- Brings a cable into the back of an underwater lamp, sealed to 300 m (3.0 MPa). Each lamp has two, side by side.
- The lamp's back is an aluminium face 32 mm across, the datum. Its two M8 threads are 17 mm apart, each 8.5 mm from the middle. They start 3.2 mm below the face and end 11 mm below it.
- Round each hole is a recess 11 mm wide and 0.9 mm deep, with an O-ring of 8 mm bore and 1.2 mm cord.
- The cable has a 4.5 mm sheath, stripped inside the part to three 1.2 mm cores that lie side by side.
- Epoxy, poured from behind, must seal the sheath and bear the sea's pressure.
- It must be tightened with its neighbour already in place.
- Needed: 4,000 a year.

Two of these sit 17 mm apart, so there is no room for spanner jaws between useful heads. I tighten it from straight behind instead, with an 8 mm hexagon key in the cup that later holds the epoxy.

The head is 14 mm across and 9 mm high. It covers the 11 mm recess, leaves 3 mm to its neighbour and stays inside the lamp's 32 mm. The shank is M8 and 10 mm long, short of the thread's end.

The cup is 8.2 mm wide and 6 mm deep; the hexagon takes its upper 4.5 mm. Below, the bore narrows to 4.6 mm, enough for three cores side by side. The step carries the epoxy plug: 3.0 × 53 mm² = 159 N on 36 mm², or 4.4 MPa. The hexagon's corners also keep the plug from turning.

I turn it from 6061-T6 bar, like the metal that it screws into, broach the socket and anodise it.

The part in CadQuery (millimetres):

```python
"""Light gland. Its head is knurled, but drawn smooth here. A hexagon key in the cup tightens it from straight behind, before the lead is potted."""

import math
import cadquery as cq

PITCH = {2: 0.4, 2.5: 0.45, 3: 0.5, 4: 0.7, 5: 0.8, 6: 1, 8: 1.25, 9: 0.75, 10: 1.5}
GLAND_D = 14
GLAND_H = 9
GLAND_SHANK = 10
GLAND_CUP = (8.2, 6)
GLAND_KEY = (8, 4.5)


def plug_profile(head, height, thread, shank, inside):
    """A round head on a threaded shank; `inside` runs down the bore from the top."""
    root = thread / 2 - 0.7 * PITCH[thread]
    return [(root, -shank), (thread / 2, -shank + thread / 2 - root), (thread / 2, 0), (head / 2 - 0.3, 0), (head / 2, 0.3), (head / 2, height - 0.6),
        (head / 2 - 0.6, height), *inside]


GLAND_FLOOR = GLAND_H - GLAND_CUP[1]
GLAND_PROFILE = plug_profile(GLAND_D, GLAND_H, 8, GLAND_SHANK,
    [(GLAND_CUP[0] / 2, GLAND_H), (GLAND_CUP[0] / 2, GLAND_FLOOR), (2.3, GLAND_FLOOR), (2.3, -GLAND_SHANK)])


def hexagon(across, z0, z1):
    return (
        cq.Workplane("XY", origin=(0, 0, z0))
        .polygon(6, 2 * across / math.sqrt(3))
        .extrude(z1 - z0)
    )


gland = (
    cq.Workplane("XZ")
    .polyline(GLAND_PROFILE)
    .close()
    .revolve(360, (0, 0, 0), (0, 1, 0))
    .cut(hexagon(GLAND_KEY[0], GLAND_H - GLAND_KEY[1], GLAND_H))
)

result = gland
```
